If a robot track's carriage runs away, its rubber-like buffer, 100 mm in diameter, hits this block with 50 kN along the track. The block bears sideways on a 20 mm steel pad on the bed's beam. Take the pad's face, its lower edge and the block's middle as datum. The buffer's centre is 50 mm from the face and 152 mm up. Four M16 screws, 130 mm long, enter the pad 32 mm either side of the middle, at 22 and 122 mm up. Two 20 mm pins stand in the middle at the same heights. The carriage passes overhead at 222 mm. The place is dry, and hits are rare. Make 120 a year.

A plain length of bright C45 bar, 100 mm square, puts its middle in line with the buffer and covers the buffer's width. Its sides need no milling. Sawn to 214 mm, it stands above the buffer's upper edge at 202 mm and leaves 8 mm under the carriage.

The hit lands above both pins, so the upper one takes more than the whole force: 50 x 130 / 100 = 65 kN. Over 314 mm² that is 207 MPa of shear without any help from friction. The four M16 screws clamp the block and relieve the pins.

The pin holes are drilled under size and, once the block is screwed to its pad, reamed through both to 19.99 mm, so the two pins go in, sit without play and the block cannot creep. The screw holes are 17.5 mm and carry no shear. All six go straight through from one side, so one setup drills them. The block is blackened against rust.

The part in build123d (millimetres):

```python
"""Stop block. z counts from the pad's lower edge, x and y from the block's middle; the pad's face lies at y = -50."""

from typing import NamedTuple
from build123d import *

SHEAR_PIN_D = 20
STOP_W, STOP_H, STOP_Z, STOP_SCREW_PITCH, STOP_SCREW_Z = 100, 214, 76, 64, (98, 198)
PITCH = {5: 0.8, 6: 1, 8: 1.25, 10: 1.5, 12: 1.75, 16: 2, 20: 2.5}
TAP_DRILL = {5: 4.2, 6: 5, 8: 6.8, 10: 8.5, 12: 10.2, 16: 14, 20: 17.5}
CLEARANCE = {5: 6.6, 6: 6.6, 8: 9, 10: 11, 12: 13.5, 16: 17.5}
COUNTERBORE = {6: 11, 8: 15, 10: 18, 12: 20, 16: 26}
LEAD_IN = 0.5
DRIVE_FIT = 0.01
UP, DOWN, FRONT, REAR, LEFT, RIGHT = (0, 0, 1), (0, 0, -1), (0, -1, 0), (0, 1, 0), (-1, 0, 0), (1, 0, 0)
STANDING = (Align.CENTER, Align.CENTER, Align.MIN)


class Holes(NamedTuple):
    """Equal holes: their mouths, finished size and direction, and a counterbore where a head is sunk."""
    at: list
    d: float
    depth: float
    along: tuple = DOWN
    kind: str = "drill"
    blind: bool = False
    head: float = 0
    sunk: float = 0
    run_out: float = 3  # pitches drilled under a thread

    @property
    def core(self):
        return TAP_DRILL[self.d] if self.kind == "tap" else round(self.d) - 0.2 if self.kind == "ream" else self.d

    @property
    def core_depth(self):
        return self.depth + (self.run_out * PITCH[self.d] if self.kind == "tap" else 0)


def clear(size, at, depth, along=DOWN, sunk=0):
    return Holes(at, CLEARANCE[size], depth, along, head=COUNTERBORE[size] if sunk else 0, sunk=sunk)


def reamed(d, at, depth, along=DOWN, blind=False):
    return Holes(at, d, depth, along, "ream", blind)


def row(count, pitch, middle=0):
    return [middle + (k - (count - 1) / 2) * pitch for k in range(count)]


def pair(pitch, middle=0):
    return row(2, pitch, middle)


def grid(xs, ys, zs):
    xs, ys, zs = ([v] if isinstance(v, (int, float)) else v for v in (xs, ys, zs))
    return [(x, y, z) for x in xs for y in ys for z in zs]


def facing(point, way):
    """A place whose z axis points that way."""
    return Pos(*point) * {UP: Rot(), DOWN: Rot(X=180), FRONT: Rot(X=90), REAR: Rot(X=-90), LEFT: Rot(Y=-90), RIGHT: Rot(Y=90)}[way]


def mouths(holes):
    return [facing(p, tuple(-v for v in holes.along)) for p in holes.at]


def drill(table):
    """Cuts a table of holes into the part that is being built."""
    for holes in table.values():
        with Locations(*mouths(holes)):
            if holes.sunk:
                CounterBoreHole(holes.d / 2, holes.head / 2, holes.sunk, holes.depth)
            elif holes.kind == "ream":
                CounterSinkHole(holes.d / 2, holes.d / 2 + LEAD_IN, holes.depth, 90)
            else:
                Hole(holes.d / 2, holes.depth)
            if holes.blind and holes.kind == "tap":
                Hole(holes.core / 2, holes.core_depth)


STOP_BLOCK_HOLES = {
    "beam": clear(16, grid(pair(STOP_SCREW_PITCH), STOP_W / 2, [z - STOP_Z for z in STOP_SCREW_Z]), STOP_W, FRONT),
    "pin": reamed(SHEAR_PIN_D - DRIVE_FIT, grid(0, STOP_W / 2, [z - STOP_Z for z in STOP_SCREW_Z]), STOP_W, FRONT)}

with BuildPart() as part:
    Box(STOP_W, STOP_W, STOP_H, align=STANDING)
    drill(STOP_BLOCK_HOLES)

result = part.part
```
